A flour bin tips out of a kitchen cabinet when the cook pulls its wooden front. This is what the fingers hold. 300 a year.

- Stands on the middle of the front's top rail, which is 19 mm thick there, with a 4.5 mm hole right through.
- An M4 x 25 pan head screw comes from behind, so 6 mm of it stands out of the face.
- Pull: about 25 N straight out with the bin full, by finger and thumb, often floury or wet.
- Nothing stands in front of it; it should look small beside the door furniture, which is bright nickel.
- No sharp edges.

A floury finger and thumb need something to hook behind, so the knob has a narrow neck and a wide head: 8 mm across for the first 7 mm, then a curve out to 14 mm. That gives a 3 mm undercut all round. The head ends in a full round crown, 18 mm from the rail, with no edge to catch.

The screw offers 6 mm, which is over eight turns of M4, plenty for 25 N. I tap 8 mm deep in a 10 mm hole, so the knob draws down on the wood before the screw bottoms. The neck still has 2 mm of metal around the thread.

It is a round part with one hole on its axis, so it is turned and tapped from free-cutting brass bar. Nickel plating matches the other fittings.

CAD program (FreeCAD, mm):

```python
"""Knob."""

import math

import FreeCAD as App
import Part
from FreeCAD import Vector

KNOB, KNOB_THREAD = (14, 18, 8, 7), (4, 0.7, 8)


def knob_outline(size):
    """Radius and height of the foot, the top of the neck, the widest point and the crown."""
    d, length, neck, neck_l = size
    return (neck / 2, 0), (neck / 2, neck_l), (d / 2, length - d / 2), (0, length)


def knob(size, bore, depth):
    foot, neck, widest, crown = [Vector(x, 0, z) for x, z in knob_outline(size)]
    r = widest.x
    shoulder = Vector(r * math.sin(math.pi / 4), 0, widest.z + r * math.cos(math.pi / 4))

    # The arc under the head leaves the widest point vertically, so its centre is level with it
    drop = widest.z - neck.z
    under_r = ((r - neck.x) ** 2 + drop**2) / (2 * (r - neck.x))
    centre_x = r - under_r
    half = math.atan2(drop, neck.x - centre_x) / 2
    under = Vector(centre_x + under_r * math.cos(half), 0, widest.z - under_r * math.sin(half))

    origin = Vector(0, 0, 0)
    profile = Part.Wire(
        [
            Part.Arc(crown, shoulder, widest).toShape(),
            Part.Arc(widest, under, neck).toShape(),
            Part.LineSegment(neck, foot).toShape(),
            Part.LineSegment(foot, origin).toShape(),
            Part.LineSegment(origin, crown).toShape(),
        ]
    )
    body = Part.Face(profile).revolve(origin, Vector(0, 0, 1), 360)
    return body.cut(Part.makeCylinder(bore / 2, depth))


result = knob(KNOB, 3.3, KNOB_THREAD[2] + 2).cut(
    Part.makeCylinder(KNOB_THREAD[0] / 2, KNOB_THREAD[2])
)
Part.show(result)
```
